This piece sits between a small video camera and the metal cheek on its right. It must let the pilot tilt the camera by hand from level to 35° up, hold any setting in flight, and stop the motion at both ends.

Datum: tilt axis at the camera's side, x forward, z up, in mm. The cheek begins 1 away and is 5.5 thick. Its window has these corners (x, z, radius): (-1.2, 4.2, 2), (-5.2, -2, 3), (-5.2, -6.3, 2), (1, -9.6, 3), (6.8, -6.3, 2), (6.8, 0, 3), (4, 3.7, 3).

Two M2 screws with a thread-locking patch and 5 mm washers enter the camera, one on the axis and one 6 below it, which swings forward as the camera tilts up. At 5 g the camera turns with only 2 N mm, but vibration is constant. 500 a year.

Friction that survives vibration calls for something springy under the screws, so this is compression-moulded silicone, 2.5 mm thick.

A 1 mm flange fills the gap between camera and cheek and reaches 1.2 mm past the window all round, so the insert can't be pushed out through it. The remaining 1.5 mm enters the window. It is 0.25 mm larger than the window on every side and holds by its own squeeze. A chamfer starts it in.

The upper screw has a 2.2 mm round hole and acts as the pivot. The lower one runs in a 2.2 mm slot on a 6 mm radius, whose ends lie 35° apart. They are the stops, soft ones, good for setting by hand.

The washers are to be drawn down by 0.4 mm. The silicone then presses on the camera and keeps the screws under load. That load is too light to lock them, so the patch on their threads must keep them from backing out. How much torque this holds must be tested, though the 2 N mm needed is small.

The part in build123d (millimetres):

```python
"""Right insert. Its flange lies between camera and cheek. The ends of the arc slot stop the tilt"""

from build123d import *

M2_CLEAR = 2.2
LEAD_IN = 0.4
TILT_MOST = 35
CHEEK_Y = 11
CHEEK_WINDOW = [(-1.2, 4.2, 2), (-5.2, -2, 3), (-5.2, -6.3, 2), (1, -9.6, 3), (6.8, -6.3, 2), (6.8, 0, 3), (4, 3.7, 3)]
INSERT_T = 2.5
INSERT_RIM = 1.2
INSERT_GRIP = 0.25
CAMERA_W = 20
CAMERA_SCREWS = 6


def rounded(points):
    """The face inside an outline, each corner rounded by its radius."""
    corners = [Vector(p[0], p[1]) for p in points]
    clockwise = sum(a.cross(b).Z for a, b in zip(corners, corners[1:] + corners[:1])) < 0
    with BuildSketch() as sketch:
        Polygon(*(corners[::-1] if clockwise else corners), align=None)
        for corner, point in zip(corners, points):
            if len(point) > 2 and point[2]:
                fillet(sketch.vertices().sort_by_distance(corner)[0], point[2])
    return sketch.sketch


window = rounded(CHEEK_WINDOW)
with BuildPart() as part:
    extrude(Plane.XZ * offset(window, INSERT_RIM, mode=Mode.PRIVATE), CHEEK_Y - CAMERA_W / 2)
    extrude(Plane.XZ * offset(window, INSERT_GRIP, mode=Mode.PRIVATE), INSERT_T)
    chamfer(part.edges().group_by(Axis.Y)[0], INSERT_GRIP + LEAD_IN)
    with BuildSketch(Plane.XZ):
        Circle(M2_CLEAR / 2)
        SlotArc(Edge.make_circle(CAMERA_SCREWS, start_angle=-90, end_angle=TILT_MOST - 90), M2_CLEAR)
    extrude(amount=INSERT_T, mode=Mode.SUBTRACT)

result = part.part
```
